A tote fork turns on top of a slewing bearing, and this part joins the two, 500 times a year. Taking the bearing's top face as datum, its inner ring has a 115 mm bore and twelve M8 threads on a 139 mm circle. The fork's base plate lies 25 mm above, with a 110 mm hole and twelve matching clearance holes. A fixed toothed ring, 20 mm high with a 195 mm bore, stands around the joint and must not be touched. Four cables, 5 to 8 mm thick, rise through the middle and twist as the fork turns by 180 degrees. The joint must bear 1.35 kN downwards and a tilting moment of about 0.3 kN m, and it must keep the fork concentric with the bearing.

Concentricity and height are the whole job, and both come from one turned piece. I use 6061-T6: the load is light, and the part rides on a lift.

A 5 mm spigot of 114.95 mm enters the bearing, and another of 109.7 mm enters the fork's base. The body between them is 25 mm high, which carries the base 5 mm above the toothed ring. Its 160 mm diameter leaves 17.5 mm to that ring all round and 6 mm of metal outside the screw holes.

Twelve 9 mm holes let long M8 screws clamp base, hub and bearing in one stack, so the hub needs no threads. The tilting moment adds 4 x 300 / (12 x 0.139) = 720 N to the worst screw, which is little for an M8.

The 90 mm bore gives the cables room to twist and still leaves a 12 mm wall at the lower spigot. Its edges are chamfered.

CAD program (OpenSCAD, mm):

```openscad
// Fork hub.

$fn = 192;

CLEAR = [[3, 3.4], [4, 4.5], [5, 5.5], [6, 6.6], [8, 9], [10, 11], [12, 13.5]];  // ISO 273, medium
PAN_TOP = -93;
RING_BORE = 115;
RING_H = 28;
RING_CIRCLES = [139, 217];
RING_BOLTS = 12;
RING_SEAT = 2;
RING_TOP = PAN_TOP - RING_SEAT + RING_H;
FORK_HUB_D = 160;
FORK_HUB_BORE = 90;
FORK_PILOT = 110;
SPIGOT = 5;
FORK_Z = -42;

eps = 0.01;

// A body of revolution about z through points (diameter, z).
module lathe(points) {
    rotate_extrude()
        polygon([for (p = points) [p[0] / 2, p[1]]]);
}

module fork_hub() {
    high = FORK_Z - RING_TOP;
    lower = RING_BORE - 0.05;
    upper = FORK_PILOT - 0.3;

    difference() {
        lathe([
            [FORK_HUB_BORE + 2, -SPIGOT],
            [lower - 2, -SPIGOT],
            [lower, 1 - SPIGOT],
            [lower, 0],
            [FORK_HUB_D, 0],
            [FORK_HUB_D, high],
            [upper, high],
            [upper, high + SPIGOT - 1],
            [upper - 2, high + SPIGOT],
            [FORK_HUB_BORE + 2, high + SPIGOT],
            [FORK_HUB_BORE, high + SPIGOT - 1],
            [FORK_HUB_BORE, 1 - SPIGOT]
        ]);
        for (k = [0 : RING_BOLTS - 1])
            rotate([0, 0, 360 * k / RING_BOLTS])
                translate([RING_CIRCLES[0] / 2, 0, -eps])
                    cylinder(d = lookup(8, CLEAR), h = high + 2 * eps);
    }
}

fork_hub();
```
